- Joins a robot's knee link to the head of its shin.
- Datum: middle of the shin's head, X along the pin.
- Shin head, aluminium: 46 mm wide with a 14 mm slot in the middle. Reamed holes: 16 mm in the cheek at +X, 15 mm in the cheek at −X. The pin stays fixed in both.
- Link: 12 mm thick, in the slot, with a PTFE-lined bush of 16 mm bore that swings on the pin.
- Assembly: pushed in from +X, through the bush, with the link already in place.
- Load: up to 9 kN across the pin, reversing, at every step.
- Neither end may stand out of the head.
- 400 needed a year; dusty, no regular greasing.

A pin of one diameter cannot be tight in the cheeks and still run free in the bush. So this one has three: 16.035 mm in the near cheek, 15.975 mm under the bush and 15.035 mm in the far cheek. The thin nose and the running part pass the near hole and the bush without scraping the lining, and both ends grip over the last 15 mm of travel.

It is turned from 16MnCr5, case-hardened to 60 HRC and ground, since the lining needs a hard, smooth journal. The core stays tough under the reversing load.

At 9 kN the bush sees 9,000 / (16 × 12) = 47 MPa. The 15 mm nose carries half the load in shear: 4,500 / 177 = 25 MPa. The pin is 45 mm long, which leaves each end 0.5 mm inside the head.

CAD program (build123d, mm):

```python
"""Shin pin. It is drawn along Z, which is the brief's X: the thick end, at +Z, goes in the cheek at +X."""

import math
from build123d import *

PRESS = 0.035
LEAD = 0.5
KNEE_BUSH = (16, 18, 12)
KNEE_PIN_D = KNEE_BUSH[0]
KNEE_PIN_NOSE = 15
KNEE_JOURNAL = KNEE_PIN_D - 0.025
SHIN_HEAD_W = 46
SHIN_SLOT = 14


def chamfered(profile):
    """A lathe profile of (radius, z) with its chamfers worked in; a third number chamfers its corner."""
    points = []
    for before, corner, after in zip(profile[-1:] + profile[:-1], profile, profile[1:] + profile[:1]):
        for other in (before, after) if len(corner) > 2 else (corner,):
            step = corner[2] / math.dist(corner[:2], other[:2]) if other is not corner else 0
            points.append(tuple(c + (o - c) * step for c, o in zip(corner[:2], other[:2])))
    return points


def turned(profile, places=(Location(),), mode=Mode.ADD):
    """Revolves a lathe profile about the Z axis of each place."""
    section = Face(Wire.make_polygon([(r, 0, z) for r, z in chamfered(profile)]))
    solid = revolve(section, Axis.Z, mode=Mode.PRIVATE)
    with Locations(*places):
        add(solid, mode=mode)


def shin_pin_profile():
    """The link's bush runs on the ground middle; the nose is thinner, and passes through the bush."""
    run, tight, nose = KNEE_JOURNAL / 2, (KNEE_PIN_D + PRESS) / 2, (KNEE_PIN_NOSE + PRESS) / 2
    end, slot = SHIN_HEAD_W / 2 - 0.5, SHIN_SLOT / 2
    return [(0, end), (tight, end, LEAD), (tight, slot), (run, slot), (run, -slot), (nose, -slot), (nose, -end, LEAD), (0, -end)]


with BuildPart() as pin:
    turned(shin_pin_profile())

result = pin.part
```
